- Bolts and edges in a cable joint would make the air round them discharge. This lining, inside a sliding rubber housing, must put that air at one voltage: 16.2 kV to earth, with 140 kV impulses.
- Datum: the housing's stop on the bushing side.
- A rubber sleeve, 61.5 mm across, runs from the datum to 79.5 mm. A live metal rim of the same diameter follows, 4 mm wide, and must be touched.
- The joint's metal behind it stays within 55.5 mm across. A 49 mm ring ends at 273.5 mm.
- There a cable adapter begins, 53.1 to 56.2 mm across, which the housing must grip. The housing's front must also slide over it.
- Outside is an earthed shield of 88 mm bore, which narrows from 280 mm on to 76 mm across at 300 mm. At least 9 mm of bonded insulation must remain between.
- 5,000 a year.

The lining takes its voltage by touch, so it is conductive EPDM. Its 57.5 mm front bore is stretched by the 61.5 mm rim, yet slides over the largest adapter. Between 255 and 275 mm it narrows to 50 mm, which grips even the smallest one.

It runs from 60 to 293 mm, overlapping sleeve and adapter by 19.5 mm each, so no air gap at their ends lies in the field.

The 5 mm wall makes it 67.5 mm across, leaving 10.25 mm of insulation. On a 140 kV impulse the field at its surface is 140 / (33.75 × ln(44/33.75)) = 15.6 kV/mm.

A sharp end would raise that, so both ends are rounded, 3 mm outside and 1.5 mm inside. The mandrel and a plug each form one end whole, which keeps the parting line off the curves. Tumbling the frozen part removes flash and gate.

The part in build123d (millimetres):

```python
"""Housing insert. Live screen of conductive EPDM round the metal joint; it bears on the contact's rim."""

from build123d import *

FRONT_BORE, REAR_BORE = 57.5, 50  # the fitted sleeve is 61.5 across, the fitted adapter 53.1 to 56.2
INSERT_FROM, INSERT_TO, INSERT_WALL, NARROW_FROM, NARROW_TO = 60, 293, 5, 255, 275
INSERT_OUTER_R, INSERT_INNER_R = 3, 1.5  # both ends of the live screen are rounded


def half_section(*corners):
    """Sketch to revolve about X. A corner is (x, diameter), or (x, diameter, radius) if it is rounded."""
    with BuildSketch() as sketch:
        Polygon(*[(x, d / 2) for x, d, *_ in corners], align=None)
        for x, d, *radius in corners:
            if radius:
                fillet(sketch.vertices().sort_by_distance((x, d / 2))[0], radius[0])
    return sketch.sketch


def insert_section():
    front_d, rear_d = FRONT_BORE + 2 * INSERT_WALL, REAR_BORE + 2 * INSERT_WALL
    return half_section(
        (INSERT_FROM, FRONT_BORE, INSERT_INNER_R), (INSERT_FROM, front_d, INSERT_OUTER_R), (NARROW_FROM, front_d, 20), (NARROW_TO, rear_d, 20),
        (INSERT_TO, rear_d, INSERT_OUTER_R), (INSERT_TO, REAR_BORE, INSERT_INNER_R), (NARROW_TO, REAR_BORE), (NARROW_FROM, FRONT_BORE))


with BuildPart() as insert:
    revolve(insert_section(), Axis.X)

result = insert.part
```
